A drone's battery is tied down by a strap that runs fore and aft over it. At each end the strap turns round an anchor on the top plate; that anchor is the part wanted, 12,000 a year.

1. Strap: 12.5 mm wide, 0.9 mm thick; a standard 15 mm one should fit too. It passes between anchor and plate.
2. M2 threads in the plate lie 12.8 mm either side of the centre line.
3. A screw head, 3.6 mm across, stands 0.5 mm above the plate under the middle of one anchor.
4. The battery rests on a pad 2 mm high beside the anchor, which should also stop it from sliding fore and aft.
5. Fore and aft, the anchor may take up to 5 mm.
6. Load: 3.2 N, five times the battery's weight, possibly all on one anchor. It must also outlast hard tugs by hand.

What is asked for is a small bridge. I mill it from 7075-T6 flat bar, lying on its side, so that one profile cut gives the slot, feet and top together.

The slot is 15.6 wide and 3 high. The strap lies against its roof and takes 0.9, which leaves 1.6 above the screw head. Over the slot the beam is 3.5 deep and 4.4 wide, far more than 3.2 N needs, so tugs don't bend it.

The bar stands 6.5 high, 4.5 above the pad, and so fences the battery in. Its feet are 1.7 thick and reach out to 31.4 overall, with 2.2 holes at 12.8 for screws from above. The inner corners of the slot have a 1.1 radius. One long upper edge is bevelled by 1.8 and faces away from the battery. The strap bends round the two long edges along the slot's roof, and sharp ones would chafe it, so these two and the upper edge beside the battery are rounded by 0.3. The rounding follows the profile from there down to the plate. The other long edges are drawn sharp.

The part in CadQuery (millimetres):

```python
"""Strap bar."""

import cadquery as cq

M2_CLEAR = 2.2
BAR_W, BAR_L, BAR_H, BAR_SPAN, BAR_FOOT, BAR_SCREW = 4.4, 31.4, 6.5, 18.6, 1.7, 12.8
BAR_SLOT, BAR_SLOT_H, BAR_BEVEL, BAR_EDGE = 15.6, 3, 1.8, 0.3  # the slot takes a standard 15 mm strap


def bar_profile():
    """y, z of the strap bar, seen along the craft."""
    half = [(BAR_SLOT / 2, BAR_SLOT_H, 1.1), (BAR_SLOT / 2, 0, 0), (BAR_L / 2, 0, 0), (BAR_L / 2, BAR_FOOT, 0.4), (BAR_SPAN / 2, BAR_FOOT, 1.1), (BAR_SPAN / 2, BAR_H, 0.4)]
    return half + [(-y, z, r) for y, z, r in reversed(half)]


bar = (
    cq.Workplane("YZ", origin=(-BAR_W / 2, 0, 0))
    .polyline([(y, z) for y, z, _ in bar_profile()])
    .close()
    .extrude(BAR_W)
)
for y, z, radius in bar_profile():
    if radius:
        bar = bar.edges(cq.selectors.NearestToPointSelector((0, y, z))).fillet(radius)

# both along the slot's roof, and the upper one beside the battery
bar = bar.edges("|Y").edges(">>Z[-2] or (>Z and <X)").fillet(BAR_EDGE)

bevel = (
    cq.Workplane("XZ", origin=(0, BAR_L, 0))
    .polyline([(BAR_W / 2, BAR_H), (BAR_W / 2 - BAR_BEVEL, BAR_H), (BAR_W / 2, BAR_H - BAR_BEVEL)])
    .close()
    .extrude(2 * BAR_L)
)
bar = bar.cut(bevel)

result = (
    bar.copyWorkplane(cq.Workplane("XY", origin=(0, 0, BAR_H)))
    .pushPoints([(0, BAR_SCREW), (0, -BAR_SCREW)])
    .hole(M2_CLEAR)
)
```
